Gearbox oil stands against the face of a servo motor, and this cover carries the lip seal, 28 × 45 × 7, that keeps it out round a Ø28 shaft. It sits in a recess of Ø106.8 whose rim is 8.5 mm above the floor, and it may not rise past that rim. From the floor down there is a bore of Ø55; a circlip of Ø38.6 turns in it from 3 mm below the floor, and a bearing's outer ring begins at 4.5 mm. Three M5 threads lie in the floor on Ø88.5, 120° apart. Oil must not pass the bore, and dirt should stay out of the gap at the recess wall. The cover comes off for seal changes. Yearly need: 20,000.

The cover needs a true seal bore, a true spigot and a light body, so I die-cast A380 and turn the fits.

A spigot of Ø54.97, 4 mm long, centres it and stops 0.5 mm short of the bearing. Its groove takes a 1.5 mm O-ring squeezed by a fifth, which stops the oil. The passage is Ø41, so the circlip has 1.2 mm all round.

The body is 8 mm thick, 0.5 below the rim. The seal sits 0.5 under the face against a shoulder. Counterbores 5.2 deep sink the M5 heads and leave 2.8 mm under them.

At the edge a Ø106.4 land fills the recess, and above it a Ø100 groove holds a 4 mm O-ring against dirt. The lip over the groove is only Ø102, so that ring can be pushed in last.

Twelve pockets 3 mm deep take out metal between ribs and screw bosses; 5 mm stays under them.

The part in CadQuery (millimetres):

```python
"""Seal cover."""

import math
import cadquery as cq

STOCK = 0.5  # on die-cast faces that are machined
PLAY = 0.03  # off the diameter of a spigot
LEAD_IN = 0.5
CLEAR = {2.5: 2.9, 3: 3.4, 4: 4.5, 5: 5.5, 6: 6.6}  # clearance holes
GLAND_DEPTH = 1.2
GLAND_WIDTH = 2
COVER_D = 102
COVER_T, COVER_SPIGOT_D, COVER_SPIGOT_H, COVER_LIP_D = 8, 55, 4, 41
RIM_RING_D = 100
RIM_GROOVE_W = 5
RIM_GROOVE_Z = 2.2
RIM_LAND_D = 106.4
POCKETS, POCKET_ID, POCKET_OD, POCKET_R, POCKET_DRAFT, POCKET_DEPTH = 12, 54.5, 95, 2.8, 15, 3
RIB_W, SCREW_RIB_W, BOSS_R, BOSS_AT = 3.5, 5.5, 10, 47
FACE_PCD, FACE_M, FACE_BORE_D, FACE_BORE_DEPTH = 88.5, 5, 9.5, 5.2
SEAL_OD = 45
SEAL_W = 7
SEAL_SUNK = 0.5


def polar(radius, angle):
    return radius * math.cos(math.radians(angle)), radius * math.sin(math.radians(angle))


def circle_of(pcd, count, start=0):
    return [polar(pcd / 2, start + k * 360 / count) for k in range(count)]


def spigot(bore, face, way, height):
    """Contour of a spigot with its O-ring groove, from its tip to the joint face."""
    r, root = (bore - PLAY) / 2, bore / 2 - GLAND_DEPTH
    near, far = (height - GLAND_WIDTH) / 2, (height + GLAND_WIDTH) / 2
    steps = [(r - LEAD_IN, height), (r, height - LEAD_IN), (r, far), (root, far), (root, near), (r, near), (r, 0)]
    return [(x, face + way * h) for x, h in steps]


FACE_HOLES = circle_of(FACE_PCD, 3)
SEAL_SEAT = COVER_T - SEAL_SUNK - SEAL_W
RIM_GROOVE = [(RIM_RING_D / 2, RIM_GROOVE_Z + RIM_GROOVE_W), (RIM_RING_D / 2, RIM_GROOVE_Z)]
COVER_FRONT_CONTOUR = [(COVER_D / 2 - 0.2, COVER_T), (COVER_D / 2, COVER_T - 0.2), (COVER_D / 2, RIM_GROOVE_Z + RIM_GROOVE_W), *RIM_GROOVE, (RIM_LAND_D / 2, RIM_GROOVE_Z)]
COVER_SPIGOT_CONTOUR = spigot(COVER_SPIGOT_D, 0, -1, COVER_SPIGOT_H)
COVER_BACK_CONTOUR = [*COVER_SPIGOT_CONTOUR, (RIM_LAND_D / 2 - LEAD_IN, 0), (RIM_LAND_D / 2, LEAD_IN)]
SEAL_BORE_CONTOUR = [(SEAL_OD / 2 + 0.6, COVER_T), (SEAL_OD / 2, COVER_T - 1), (SEAL_OD / 2, SEAL_SEAT), (COVER_LIP_D / 2, SEAL_SEAT), (COVER_LIP_D / 2, -COVER_SPIGOT_H)]


def pockets():
    """The twelve pockets between the ribs; those beside a screw give way to its boss."""
    outline = (
        cq.Sketch()
        .circle(POCKET_OD / 2)
        .circle(POCKET_ID / 2, mode="s")
        .parray(POCKET_OD / 2, 0, 360, POCKETS)
        .rect(POCKET_OD / 2, RIB_W, mode="s")
        .reset()
        .parray(BOSS_AT, 0, 360, len(FACE_HOLES))
        .rect(POCKET_OD / 2, SCREW_RIB_W, mode="s")
        .circle(BOSS_R, mode="s")
        .reset()
        .vertices()
        .fillet(POCKET_R)
        .reset()
    )
    return (
        cq.Workplane("XY", origin=(0, 0, COVER_T + STOCK))
        .placeSketch(outline)
        .extrude(-(POCKET_DEPTH + STOCK), taper=POCKET_DRAFT)
        .faces("<Z")
        .edges()
        .fillet(1)
    )


cover = (
    cq.Workplane("XZ")
    .polyline([*COVER_BACK_CONTOUR, *COVER_FRONT_CONTOUR[::-1], *SEAL_BORE_CONTOUR])
    .close()
    .revolve(360, (0, 0, 0), (0, 1, 0))
    .cut(pockets())
    .copyWorkplane(cq.Workplane("XY", origin=(0, 0, COVER_T)))
    .pushPoints(FACE_HOLES)
    .cboreHole(CLEAR[FACE_M], FACE_BORE_D, FACE_BORE_DEPTH)
)

result = cover
```
